One of three equal phases, connected in delta, has to give 170 rpm a volt with 14 pole pairs, 45 µWb a tooth and a winding factor of 0.933. It sits on a core with 24 teeth, each 2.8 mm wide, 9.8 mm high and coated 0.1 mm thick. Slots run from radius 19.5 to 29.8 mm with 1.9 mm mouths. Counted from its first tooth, the phase uses 0, 7, 12 and 19 one way round, and 1, 6, 13 and 18 the other. Wire may stand 3.5 mm above the core inside radius 30. Below it there is 3.5 mm between radius 18 and 21, and 2.7 mm beyond, but only 2.4 mm over the sealant at the lead notch, outside radius 28. Both ends leave downward and run on round the hub to splices potted in the base, up to 80 mm of wire from the core. Cooling air must pass through the slots, spray gets in, and 9,000 phases are wound a year.

Eight coils of 12.5 turns give 100 × 0.933 × 45 µWb × 14 = 0.059 V s at the peak, which a six-step controller sees as 170 rpm a volt. Twelve turns would give 177, thirteen 163. The half turn works out because the first coil of each pair ends at the top, bridges to its neighbour and returns down it the other way.

Enamelled copper of 0.7 mm lies in a single layer on each side of a tooth, 9.8 mm of a 10.3 mm slot. The slot's middle stays open for air. The whole phase is one wire, wound by a flyer straight onto the teeth, so spray finds no joint. Both ends run on to 100 mm below the core, since ends cut 2 mm below it would stop up to 78 mm short of their splices and need joints in the spray. They are drawn straight, as wound; each is then bent round the hub and trimmed at its splice, which takes off at least 20 mm. Three crossovers run under the yoke at radius 19, at depths of 1, 1.8 and 2.6 mm. That spacing leaves 0.1 mm between wires where the three phases pass each other.

The part in CadQuery (millimetres):

```python
"""Phase winding. Eight coils and their crossovers, of one wire."""

import math
import cadquery as cq

SLOTS = 24
SHEETS, SHEET_T = 49, 0.2
STACK_H = SHEETS * SHEET_T
TOOTH_W = 2.8
TOOTH_PITCH = 360 / SLOTS
WIRE_D, COIL_LEGS, COIL_PITCH, COIL_START = 0.7, 25, 0.76, 20.1
CORE_COAT = 0.1  # epoxy between tooth and wire
COIL_HALF = TOOTH_W / 2 + CORE_COAT + WIRE_D / 2
END_TURN_R = math.hypot(COIL_HALF, COIL_PITCH / 4)
ROOT_TAIL, BRIDGE_LIFT = 100, 0.8  # the ends are straight, as wound; each is later bent round the hub and trimmed at its splice
SEQUENCE = "AabBCcaABbcC" * 2  # small letters: the current runs the other way round the tooth
ROOT_R, ROOT_SKEW = math.hypot(COIL_START, COIL_HALF), math.degrees(math.atan2(COIL_HALF, COIL_START))
CROSSOVER_R, CROSSOVER_BEND, CROSSOVER_DEPTHS = 19, 1, (1, 1.8, 2.6)  # from pair to pair under the yoke, each at its own level


def polar(r, angle):
    return r * math.cos(math.radians(angle)), r * math.sin(math.radians(angle))


def turned(x, y, angle):
    """The point (x, y) turned about the axis."""
    c, s = polar(1, angle)
    return x * c - y * s, x * s + y * c


def phase_pairs():
    """The teeth (in, out) of each pair of coils in a phase, counted from its first, in the order of winding."""
    return [(k, k ^ 1) for k, letter in enumerate(SEQUENCE) if letter == "A"]


def pair_runs(teeth, start_z, end_z):
    """The wire of two neighbouring coils: out along one tooth, then back along the other, which reverses its pole."""
    one = [(COIL_START + k * COIL_PITCH / 2, COIL_HALF * (-1) ** k) for k in range(COIL_LEGS)]
    legs = [turned(x, y, tooth * TOOTH_PITCH) for tooth, coil in zip(teeth, (one, one[::-1])) for x, y in coil]
    runs = []
    for k, leg in enumerate(legs):
        low = {0: start_z, len(legs) - 1: end_z}.get(k, 0)
        high = STACK_H + (BRIDGE_LIFT if k in (COIL_LEGS - 1, COIL_LEGS) else 0)
        start_h, end_h = (high, low) if k % 2 else (low, high)
        start = cq.Vector(*leg, end_h)
        runs.append(cq.Edge.makeLine(cq.Vector(*leg, start_h), start))
        if k == len(legs) - 1:
            break
        end = cq.Vector(*legs[k + 1], end_h)
        rise = cq.Vector(0, 0, -END_TURN_R if k % 2 else END_TURN_R)
        if k == COIL_LEGS - 1:  # bridge to the second tooth
            along = (end - start).normalized() * END_TURN_R
            top_start, top_end = start + along + rise, end - along + rise
            runs += [
                cq.Edge.makeTangentArc(start, rise, top_start),
                cq.Edge.makeLine(top_start, top_end),
                cq.Edge.makeTangentArc(top_end, along, end),
            ]
        else:  # end turn over the tooth
            runs.append(cq.Edge.makeThreePointArc(start, (start + end) * 0.5 + rise, end))
    return runs


def crossover_runs(from_tooth, to_tooth, depth):
    """The wire from one pair to the next: in from the tooth's root, round under the yoke, and out again."""
    first, last = (tooth * TOOTH_PITCH + ROOT_SKEW for tooth in (from_tooth, to_tooth))
    swing, rise = math.degrees(math.acos(CROSSOVER_R / ROOT_R)), cq.Vector(0, 0, CROSSOVER_BEND)
    start, end = (cq.Vector(*polar(ROOT_R, angle), -depth) for angle in (first, last))
    lane_points = [
        cq.Vector(*polar(CROSSOVER_R, angle), -depth)
        for angle in (first + swing, (first + last) / 2, last - swing)
    ]
    lane = cq.Edge.makeThreePointArc(*lane_points)
    inward, outward = lane.tangentAt(0), lane.tangentAt(1)
    bend_in, bend_out = start + inward * CROSSOVER_BEND, end - outward * CROSSOVER_BEND
    return [
        cq.Edge.makeTangentArc(start + rise, rise * -1, bend_in),
        cq.Edge.makeLine(bend_in, lane_points[0]),
        lane,
        cq.Edge.makeLine(lane_points[2], bend_out),
        cq.Edge.makeTangentArc(bend_out, outward, end + rise),
    ]


def phase_runs():
    """The whole wire of one phase as straights and arcs, from its start to its finish."""
    pairs, tails = phase_pairs(), [-ROOT_TAIL, *(CROSSOVER_BEND - depth for depth in CROSSOVER_DEPTHS), -ROOT_TAIL]
    runs = pair_runs(pairs[0], *tails[:2])
    for n, depth in enumerate(CROSSOVER_DEPTHS):
        runs += crossover_runs(pairs[n][1], pairs[n + 1][0], depth) + pair_runs(pairs[n + 1], *tails[n + 1:n + 3])
    return runs


runs = phase_runs()
result = (
    cq.Workplane("XY", origin=runs[0].startPoint().toTuple())
    .circle(WIRE_D / 2)
    .sweep(cq.Wire.assembleEdges(runs), transition="transformed")
)
```
